Two measuring wheels a year trail under a robot and tell how far it has moved, one fore and aft and one sideways. Each is 48 mm across and sits on the shaft of a rotary encoder, which this part hangs from the end of a flat leaf spring. The spring is 32 mm wide and ends 16 mm past the middle of four 3.4 mm holes, which lie on a 20 mm circle, a quarter turn apart. The encoder's axis must lie level, 22 mm below the spring. Its body is 22 mm across and long, with a 9 mm boss 2.5 mm high and two M3 threads 16 mm apart on its face. The spring presses the wheel down with 4 N, about 20 mm outside that face.

The wheel's radius is 24 mm but its axis lies only 22 mm down, so its top stands higher than the spring's underside. It has to run beside the spring, not under it. I hang a wall 17 mm from the middle of the bolt circle, 1 mm outside the spring's edge. The encoder's body lies inward under the spring and the wheel outside.

The part is a simple angle, 3 mm thick and 32 mm wide. Two bolts, 20 mm apart, fit either pair of the spring's holes, so one shape serves the lengthwise and the crosswise wheel.

The wheel's 4 N acts 37 mm from the bolts and gives 148 N mm. Across the bolt holes that is 4 MPa, so no rib is needed. The wall has a 9.2 mm hole that centres the encoder's boss and two 3.2 mm screw holes level with it.

For two pieces I sinter it in PA12: light on a soft spring, and with no bending tool.

The model, in FreeCAD:

```python
"""Encoder bracket. It hangs under z = 0; the encoder's axis runs along x."""

import FreeCAD as App
import Part
from FreeCAD import Vector

CLEARANCE = {3: 3.4, 4: 4.5}
ODOMETER_DROP = 22  # on the floor the leaf is bent 6 mm and presses with 4 N
LEAF = (105, 32, 0.76)
LEAF_BOLT = 10
X, Z = Vector(1, 0, 0), Vector(0, 0, 1)


def block(x, y, z):
    """A box between two values on each axis."""
    return Part.makeBox(x[1] - x[0], y[1] - y[0], z[1] - z[0], Vector(x[0], y[0], z[0]))


def hole(at, way, d, depth):
    return Part.makeCylinder(d / 2, depth, Vector(*at), way)


wall = LEAF[1] / 2 + 1
bracket = block((-8, wall + 3), (-16, 16), (-3, 0))
bracket = bracket.fuse(block((wall, wall + 3), (-16, 16), (-ODOMETER_DROP - 10, 0)))
holes = [hole((wall, 0, -ODOMETER_DROP), X, 9.2, 3)]
for side in (-1, 1):
    holes.append(hole((0, side * LEAF_BOLT, 0), -Z, CLEARANCE[3], 3))
    holes.append(hole((wall, side * 8, -ODOMETER_DROP), X, 3.2, 3))
bracket = bracket.cut(holes).removeSplitter()

result = bracket
Part.show(result)
```
